- In a solar inverter's female DC plug, this part pushes the crimped contact home, keeps it there, and gives the cable's rubber seal a floor.
- Positions run from the seal's face, 0, toward the contact.
- Plug bore: 9.60 mm at 0, narrowing evenly to 9.25 mm at 16.8.
- Contact: the back of its flange lies at 16.8 and is flat up to 8.0 mm in diameter. Its crimp barrel, 4.2 mm across, reaches back 5.3 mm from there.
- Lead: jacket 5.7 mm, at most 6.1. The contact is already crimped on, so the part arrives from the lead's free end.
- Seal: it presses on a ring from 6.7 to 8.6 mm in diameter.
- Should the cable clamp slip, a 100 N pull on the lead arrives at the flange.
- The contact carries 16 A at up to 60 V. Air is -40 to 65 °C.
- 800,000 a year, four per inverter.

A tube is enough here: it has to pass the jacket, reach the flange and fill the bore between seal and contact. Moulded PA6 V0 insulates, and it resists burning next to a 16 A crimp.

- **Bore:** 6.3 mm at the contact end. That passes the thickest jacket with 0.2 mm to spare and still covers the flange from 6.3 to 8.0 mm, or 19 mm². A 100 N pull presses there with 100 / 19 = 5.3 MPa, which PA6 bears easily.
- **Outside:** 9.4 mm at the seal, narrowing to 9.05 mm. It follows the plug's bore with 0.1 mm of play a side, so the collar slides in without tilting.
- **Wall:** bore and outside taper the same way, so the wall stays 1.37 mm over all 16.8 mm. Cavity and core both release toward the seal end.
- **Seal end:** the bore has opened to 6.65 mm there, just inside the ring on which the seal presses.
- **Gate:** a flat 0.4 mm deep along one side keeps the gate's stub off the plug's wall.

CAD program (build123d, mm):

```python
"""Long retaining collar. z runs toward the contact; the seal's face, the brief's 0, lies at z = 10."""

from math import radians, tan
from build123d import *

DRAFT = 1.5
BORE_DRAFT = 0.6
DC_CABLE = 5.7
PV_BORE = 9.6
SEAL_END = 10
GATE_FLAT = 0.5
COLLAR_PLAY = 0.6
FEMALE_SEAT = 28
CONTACT_FLANGE = 1.2
FIT = 0.2


def lean(length, angle=DRAFT):
    return length * tan(radians(angle))


def taper(length, angle=BORE_DRAFT):
    """What a drafted diameter gains over that length."""
    return 2 * lean(length, angle)


def rounded(*corners):
    """A polygon; a corner's third number is its radius."""
    with BuildSketch() as outline:
        Polygon(*[corner[:2] for corner in corners], align=None)
        for u, v, *radius in corners:
            if any(radius):
                fillet(outline.vertices().sort_by_distance((u, v, 0))[0], *radius)
    return outline.sketch


def turned(*profile):
    """A body of revolution about z, from corners (diameter, z) or (diameter, z, radius)."""
    with BuildPart() as body:
        with BuildSketch(Plane.XZ):
            add(rounded(*[(d / 2, *rest) for d, *rest in profile]))
        revolve(axis=Axis.Z)
    return body.part


def gate_flat(wall, z, slope=0):
    """The plane of a flat that keeps a gate's stub off the wall at that x."""
    return Plane((wall - GATE_FLAT, 0, z), z_dir=(1, 0, lean(slope, BORE_DRAFT)))


seat = FEMALE_SEAT

end, bore, outside = seat - CONTACT_FLANGE, DC_CABLE + COLLAR_PLAY, PV_BORE - FIT
with BuildPart() as collar:
    add(turned((outside, SEAL_END), (outside - taper(end - SEAL_END), end), (bore, end), (bore + taper(end - SEAL_END), SEAL_END)))
    split(bisect_by=gate_flat(PV_BORE / 2, SEAL_END, 1), keep=Keep.BOTTOM)

result = collar.part
```
